With this knob the user sets the pulse time on a small appliance, by feel and by marks on the panel. It goes on a plastic shaft, 6 mm in diameter with a flat that leaves 4.5 mm, which ends 7.8 mm above the panel's face; the flat starts 2.8 mm above the face, at the end of a 7 mm threaded bush. In the middle of the shaft's turn, the flat faces away from the middle of the marks. A nut, 10 mm across flats and 2 mm high, lies on the panel round the bush. The marks start 12.5 mm from the shaft's axis and must stay visible over a turn of 300°. It must sit without wobble and pull off for service; 50,000 are needed a year.

The marks limit the radius to 12.5 mm, so the knob is 23 mm across and 9 mm high. It is injection moulded in ABS, with 3° of draft. Twenty-four shallow flutes give grip, and a groove 0.3 mm deep in the top is the pointer.

Inside it is hollow, which keeps the wall at about 1.7 mm and leaves room for the nut. A hub in the middle starts 2.8 mm above the skirt's edge. With the knob pushed home on the shaft's end, the skirt stands 0.5 mm off the panel and the hub the same distance off the bush, so neither rubs.

The D-shaped hole is 0.1 mm larger than the shaft all round, because moulded holes vary. Three small ribs, one on the flat and two opposite, stand 0.12 mm into the shaft's outline. They are crushed as the knob goes on and take up the play, yet the knob can still be pulled off.

The model, in FreeCAD:

```python
"""Knob. Z = 0 is the skirt's edge, which stands 0.5 mm above the panel's face; the top is up."""

import math

import FreeCAD as App
import Part
from FreeCAD import Vector

PANEL_T = 2.2
KNOB_D = 23
KNOB_H = 9
KNOB_WALL = 1.7
FLUTES = 24
POT_BUSH_L = 5
SHAFT_D = 6
SHAFT_FLAT = 4.5
KNOB_PLAY, CRUSH, CRUSH_R = 0.1, 0.12, 0.5  # three ribs in the knob are crushed by the shaft

hub, top = POT_BUSH_L - PANEL_T, KNOB_H - KNOB_WALL
origin, z_axis = Vector(0, 0, 0), Vector(0, 0, 1)

knob = Part.makeCone(KNOB_D / 2, KNOB_D / 2 - KNOB_H * math.tan(math.radians(3)), KNOB_H)
knob = knob.makeFillet(1, [e for e in knob.Edges if e.BoundBox.ZMin > KNOB_H / 2])

flute = Part.makeCylinder(0.9, 3 * KNOB_H, Vector(0, 0, -3 * KNOB_H / 2))
flute.rotate(origin, Vector(0, 1, 0), -3)
flute.translate(Vector(KNOB_D / 2 + 0.4, 0, 0))
flutes = [flute.rotated(origin, z_axis, i * 360 / FLUTES) for i in range(FLUTES)]
knob = knob.cut(flutes)

cavity = Part.makeCone(KNOB_D / 2 - KNOB_WALL - 0.3, KNOB_D / 2 - KNOB_WALL - 0.7, top)
knob = knob.cut(cavity)

hub_r = SHAFT_D / 2 + KNOB_WALL
knob = knob.fuse(
    Part.makeCone(
        hub_r, hub_r + (top - hub) * math.tan(math.radians(1)), top - hub, Vector(0, 0, hub)
    )
)

flat = Part.makeBox(
    SHAFT_D,
    SHAFT_D,
    top - hub,
    Vector(-SHAFT_D / 2, -SHAFT_FLAT - KNOB_PLAY - SHAFT_D / 2, hub),
)
rib = Part.makeCylinder(CRUSH_R, top - hub, Vector(SHAFT_D / 2 - CRUSH + CRUSH_R, 0, hub))
flat_rib = Part.makeCylinder(
    CRUSH_R, top - hub, Vector(0, SHAFT_D / 2 - SHAFT_FLAT + CRUSH - CRUSH_R, hub)
)
d_section = Part.makeCylinder(SHAFT_D / 2 + KNOB_PLAY, top - hub, Vector(0, 0, hub))
d_section = d_section.cut(flat)
for angle in (40, 140):
    d_section = d_section.cut(rib.rotated(origin, z_axis, angle))
d_section = d_section.cut(flat_rib)
knob = knob.cut(d_section)

pointer = Part.makeBox(
    1, KNOB_D / 3, 0.3, Vector(-0.5, KNOB_D / 4 - KNOB_D / 6, KNOB_H - 0.3)
)
result = knob.cut(pointer).removeSplitter()
Part.show(result)
```
